- Front beam of a 7.1 kg robotic mower: carries two casters, takes bumps and holds the charging contacts.
- Datum: ground level midway between the caster swivels; x forward, y left, z up.
- Casters: upright 8 mm stems at y ±108, in bushes 12 mm outside that seat at z 91.5 and 133. A switch lies over each stem at z 149. When the mower runs straight, the tyres reach out to y ±125.
- Two 10 mm rods from the rear at y ±52, z 116, ending at x 17. Each has a flat at z 112.9 and takes a 6 × 12 shoulder screw from below at x 8. Each slides back 5 mm by itself.
- Contacts: screws along x at y ±23, z 78.
- A cable arrives from the rear at y 0, z 122, with its plug fitted.
- A cap closes the top at z 142. Three 3.5 mm screws from below hold it, at x 1, y ±71 and at x 26, y 0; its bosses end at z 138.
- A rubber pad on the nose is held by two 5 mm pegs along x at y ±16, z 114.
- Loads: 23 N on one caster; bumps of 0.6 J anywhere across the front.
- Sun, rain, hosing. 15,000 a year.

I make it an open tray with 3 mm walls, moulded in ASA for the sun and parted at the cap's seam. It is 252 mm wide, so it covers the casters' tyres, and a chin reaches down to z 70 for the contacts.

The rods move singly, so the beam must swing: 5 mm over 104 mm is 2.75°. The right pivot is a 6.2 mm hole. The left is a slot with 0.7 mm each way, because the pivots' spacing grows to √(104² + 5²) = 104.1 mm and moulding adds its own error. The rods' tunnels are widened by 1.6 mm each way for the same swing.

Ribbed towers hold the stem bushes 41.5 mm apart, which keeps the side loads on them small. Bosses below the floor carry the lower bushes and hide the pivot screws.

The cable lies in a slot open at the seam, so it goes in with its plug on. Eight holes of 3 mm let water out. Two of them, at x 13, y ±66, serve the pockets between the pivots' ribs and the ribs at the cap's outer screws, where water would otherwise stand 6 mm deep. Slides form the cross holes from rear and front.

CAD program (CadQuery, mm):

```python
"""Beam body. Here x counts from the drive axle, 303 behind the brief's datum; y and z are the brief's."""

from math import copysign, cos, radians, tan
import cadquery as cq

DRAFT = tan(radians(0.7))
LAND = 2.8  # a press seat is straight for the length of its land
BOSS, PILOT, CLEAR = 7.5, 2.9, 3.9  # for 3.5 mm thread-forming screws with a T15 socket
INLET_Z = 122
BEAM_PLAN = [(311, 0, 80), (306, 30, 8), (296, 42, 8), (287, 76, 100), (275, 126, 6), (313.5, 125, 8), (322.5, 80, 300), (331, 39, 4), (341, 30, 4), (346, 0, 90)]
BEAM_Z, BEAM_SEAM_Z, BEAM_WALL, BEAM_LEAN = 101, 142, 3, 0.025
BEAM_EDGE = 1.8
BEAM_STEP = [(37, 95), (39, 106), (47, 110.5), (130, 114.5), (130, 95)]
CHIN_PLAN, CHIN_FOOT_PLAN, CHIN_Z = [(314.3, 38, 3), (330, 38, 3), (339, 29.5, 3), (344.2, 0, 90)], [(315, 31.5, 3), (331, 31.5, 1.5), (335.5, 28.5, 3), (340.2, 0, 90)], 70
BEAM_SCREWS, BEAM_POST_Z = [(304, -71), (304, 71), (329, 0)], 138
BEAM_DRAINS = [(322, 12), (316, 66), (303, 81), (297, 119)]  # every pocket between the ribs needs one
PEG_Y = 16
PEG_Z = 114
PEG_D = 5
CONTACT_Y = 23
CONTACT_SCREW_Z = 78
CHIN_SEATS, SLEEVE_D, LEAD_SLOT_W = (315.2, 318.2), 5, 6
ROD_Y = 52
ROD_Z = 116
ROD_D = 10
PIVOT_X, PIVOT_D, PIVOT_L, PIVOT_FLOAT, ROD_FLAT_X, ROD_SWAY = 311, 6, 12, 0.7, 301, 1.6
BUSH_D = 12
ROD_FLAT_Z = BEAM_Z - 0.1 + PIVOT_L
CASTER_X = 303
CASTER_Y = 108
STEM_TOP_Z = 147
STEM_BOSS_Z, STEM_SEAT_Z0, STEM_SEAT_Z1 = 87, 91.5, 133
STEM_WAIST_Z = (STEM_SEAT_Z0 + STEM_SEAT_Z1) / 2
LIFT_Z = STEM_TOP_Z + 2
LIFT_T = 3
LIFT_SCREW = 18
LIFT_PEG = 11.5
LIFT_WELL_Z = LIFT_Z - 12


def both(half):
    """A whole outline from its left half."""
    return half + [(c[0], -c[1], *c[2:]) for c in reversed(half) if c[1]]


def pairs(spots):
    """Each place on the right and on the left."""
    return [(s[0], side * s[1], *s[2:]) for s in spots for side in (-1, 1)]


def group(*parts):
    """Several bodies on one stack."""
    return cq.Workplane().newObject([solid for part in parts for solid in part.solids().vals()])


def contour(corners, inset=0.0, z=0.0, plane="XY"):
    """A closed outline through corners (u, v[, radius]) at height z on the plane, its edges moved in by inset."""
    flat = [cq.Vector(c[0], c[1], 0) for c in corners]
    sense = copysign(1, sum(a.cross(b).z for a, b in zip(flat, flat[1:] + flat[:1])))
    outline = cq.Workplane(plane).workplane(offset=z)
    for k, corner in enumerate(corners):
        a, b = (flat[k] - flat[k - 1]).normalized(), (flat[(k + 1) % len(flat)] - flat[k]).normalized()
        point = flat[k] + cq.Vector(-a.y - b.y, a.x + b.x, 0) * (sense * inset / (1 + a.dot(b)))
        radius = max(corner[2] - inset * copysign(1, sense * a.cross(b).z), 0.5) if corner[2:] and corner[2] else 0
        half = a.getAngle(b) / 2
        start = point - a * (radius * tan(half)) if radius else point
        outline = outline.lineTo(start.x, start.y) if k else outline.moveTo(start.x, start.y)
        if radius:
            middle = point + (b - a).normalized() * (radius * (1 / cos(half) - 1))
            end = point + b * (radius * tan(half))
            outline = outline.threePointArc((middle.x, middle.y), (end.x, end.y))
    return outline.close()


def ruled(*sections):
    """A ruled loft through the outlines."""
    return cq.Workplane(obj=cq.Solid.makeLoft([section.val() for section in sections], True))


def stack(corners, *levels, plane="XY"):
    """A ruled loft through sections of one outline at levels (z, inset)."""
    return ruled(*[contour(corners, inset, z, plane) for z, inset in levels])


def turned(*corners):
    """A half section (r, z[, radius]), revolved about z."""
    return contour(corners, plane="XZ").revolve(360, (0, 0, 0), (0, 1, 0))


def seat(d, z0, z1):
    """Corners of a round seat that is d across at z0 and for its land, and then narrows toward z1."""
    return [(d / 2, z0), (d / 2, z0 + copysign(LAND, z1 - z0)), (d / 2 - DRAFT * (abs(z1 - z0) - LAND), z1)]


def post(d, z0, z1):
    """A round boss or core pin, d across at its tip z1 and growing toward its root z0."""
    return turned((0, z0), (d / 2 + abs(z1 - z0) * DRAFT, z0), (d / 2, z1), (0, z1))


def pin(d, z0, z1):
    return cq.Workplane("XY", origin=(0, 0, z0)).circle(d / 2).extrude(z1 - z0)


def stadium(d, float_y):
    """A round of d that is drawn out along y by float_y each way."""
    return oblong(-d / 2, d / 2, -d / 2 - float_y, d / 2 + float_y, d / 2 - 0.05)


def pilot(mouth, floor):
    """The cored hole for a thread-forming screw."""
    return post(PILOT - 2 * DRAFT * abs(floor - mouth), mouth, floor)


def oblong(x0, x1, y0, y1, radius=0):
    return [(x0, y0, radius), (x1, y0, radius), (x1, y1, radius), (x0, y1, radius)]


def rib(x0, x1, y0, y1, z0, z1):
    """A drafted rib with these sizes at its tip z1."""
    return stack(oblong(x0, x1, y0, y1), (z0, -abs(z1 - z0) * tan(radians(0.55))), (z1, 0))


def forward(body, y, z):
    """The body turned so that its z points forward, and moved to y and z."""
    return body.rotate((0, 0, 0), (0, 1, 0), 90).translate((0, y, z))


SIDES = (-1, 1)


def beam_inset(z):
    return (BEAM_SEAM_Z - z) * BEAM_LEAN


def beam_body(wall=0.0):
    body = stack(both(BEAM_PLAN), *[(z, wall + beam_inset(z)) for z in (BEAM_Z + wall, BEAM_SEAM_Z + wall)])
    if not wall:
        body = body.edges("<Z").fillet(BEAM_EDGE)
    chin = ruled(contour(both(CHIN_FOOT_PLAN), wall, CHIN_Z + wall), contour(both(CHIN_PLAN), wall, BEAM_Z + wall + 0.5))
    return body.union(chin)


def beam_wells(wall=0.0):
    """Screw wells under the beam, or with wall the towers round them."""
    return group(*[
        post(7.6 + 1.6 * wall, CHIN_Z - 1 if y == 0 else BEAM_Z - 1, BEAM_POST_Z - BEAM_WALL + wall).translate((x, y, 0))
        for x, y in BEAM_SCREWS
    ])


def beam_cross_holes():
    """Those from the rear, in which the rods sway and the contacts' sleeves lie, and those from the front, for the pad's pegs."""
    holes = []
    for side in SIDES:
        holes += [
            forward(stack(stadium(ROD_D + 0.2, ROD_SWAY), (265, 0), (ROD_FLAT_X + 1, 0)), side * ROD_Y, ROD_Z),
            forward(pin(SLEEVE_D + 0.1, 265, CHIN_SEATS[1] + 2), side * CONTACT_Y, CONTACT_SCREW_Z),
            forward(pin(PEG_D - 0.3, 335, 355), side * PEG_Y, PEG_Z),
        ]
    return group(*holes)


def lead_slot():
    """The beam's lead is laid in from the seam, with its plug, terminals and switches on it."""
    half = LEAD_SLOT_W / 2
    return stack([(-half, INLET_Z - half, 2.5), (half, INLET_Z - half, 2.5), (half + 0.4, BEAM_SEAM_Z + 1), (-half - 0.4, BEAM_SEAM_Z + 1)], (305, 0), (317, 0), plane="YZ")


def beam_boss(d, foot):
    return turned((0, BEAM_Z + 1), (d / 2 + 0.2, BEAM_Z + 1), (d / 2, foot, 0.8), (0, foot))


def make_beam_body():
    step = (
        group(*[contour([(side * y, z) for y, z in BEAM_STEP], z=309, plane="YZ").extrude(40) for side in SIDES])
        .cut(stack(both(BEAM_PLAN), *[(z, beam_inset(z) + 0.7) for z in (90, 120)]))
        .intersect(cq.Workplane("XY", origin=(325, 0, BEAM_Z - 0.1)).box(50, 280, 20, centered=(True, True, False)))
    )

    towers = beam_wells(BEAM_WALL)
    for side in SIDES:
        caster = group(
            post(16.6, BEAM_Z, STEM_SEAT_Z1),
            rib(7, 14, -1.1, 1.1, BEAM_Z, STEM_SEAT_Z1 - 3),
            rib(-24, -7, -0.9, 0.9, BEAM_Z, STEM_SEAT_Z1 - 3),
        )
        towers = towers.union(caster.translate((CASTER_X, side * CASTER_Y, 0)))
        pivot = group(  # a rod's flat lies on this
            post(PIVOT_D + 6.5, BEAM_Z, ROD_FLAT_Z - 0.1),
            rib(-20, 20, -0.9, 0.9, BEAM_Z, ROD_Z - ROD_D / 2 - 1),
        )
        towers = towers.union(pivot.translate((PIVOT_X, side * ROD_Y, 0)))
        towers = towers.union(rib(285, 330, side * BEAM_SCREWS[1][1] - 0.8, side * BEAM_SCREWS[1][1] + 0.8, BEAM_Z, 132))
    towers = towers.intersect(beam_body(BEAM_WALL / 2))

    beam = beam_body().cut(step).cut(beam_body(BEAM_WALL)).union(towers)
    for side in SIDES:
        # hollow post, rib and peg for a lift switch
        place = (CASTER_X, side * (CASTER_Y - LIFT_SCREW), 0)
        peg = side * (LIFT_SCREW - LIFT_PEG)
        lift = group(
            post(BOSS + 1.3, BEAM_Z + 1, LIFT_Z),
            rib(-1.2, 1.2, 0, peg + side * 1.5, BEAM_Z + 1, LIFT_Z),
            post(2.2, LIFT_Z - 1, LIFT_Z + LIFT_T - 0.5).translate((0, peg, 0)),
        )
        beam = (
            beam.union(lift.translate(place))
            .union(rib(-1.2, 1.2, peg, side * (LIFT_SCREW - 7), BEAM_Z + 1, STEM_SEAT_Z1 - 0.5).translate(place))
            .cut(group(pilot(LIFT_Z + 1, LIFT_WELL_Z), post(5.4, BEAM_Z - 1, LIFT_WELL_Z)).translate(place))
        )

        place = (CASTER_X, side * CASTER_Y, 0)
        seats = turned((0, 80), (8.15, 80), (8, STEM_SEAT_Z0), *seat(BUSH_D, STEM_SEAT_Z0, STEM_WAIST_Z), *seat(BUSH_D, STEM_SEAT_Z1, STEM_WAIST_Z)[1::-1], (0, STEM_SEAT_Z1))
        beam = beam.union(beam_boss(19.4, STEM_BOSS_Z).translate(place)).cut(seats.translate(place))

        # the right pivot is a hole, the left a slot
        place = (PIVOT_X, side * ROD_Y, 0)
        pivot = pin(PIVOT_D + 0.2, 100, ROD_Z) if side < 0 else stack(stadium(PIVOT_D + 0.2, PIVOT_FLOAT), (100, -0.07), (ROD_Z, 0.07))
        beam = beam.union(beam_boss(20, 84).translate(place)).cut(group(post(15.4, 83, BEAM_Z), pivot).translate(place))

        # flat seats for a charge contact and its terminal
        place = (0, side * CONTACT_Y, 0)
        beam = (
            beam.union(rib(316, CHIN_SEATS[1] - 0.05, -4.2, 4.2, CHIN_Z + 2, CONTACT_SCREW_Z + 4.2).translate(place))
            .cut(rib(310, CHIN_SEATS[0] - 0.05, -3.7, 3.7, CHIN_Z - 1, CONTACT_SCREW_Z + 5.5).translate(place))
        )

    drains = [pin(3, CHIN_Z - 1, BEAM_Z + 5).translate((x, y, 0)) for x, y in pairs(BEAM_DRAINS)]
    screws = [pin(CLEAR, 130, 145).translate((x, y, 0)) for x, y in BEAM_SCREWS]
    return beam.cut(group(beam_wells(), *drains)).cut(group(*screws, lead_slot(), beam_cross_holes()))


result = make_beam_body()
```
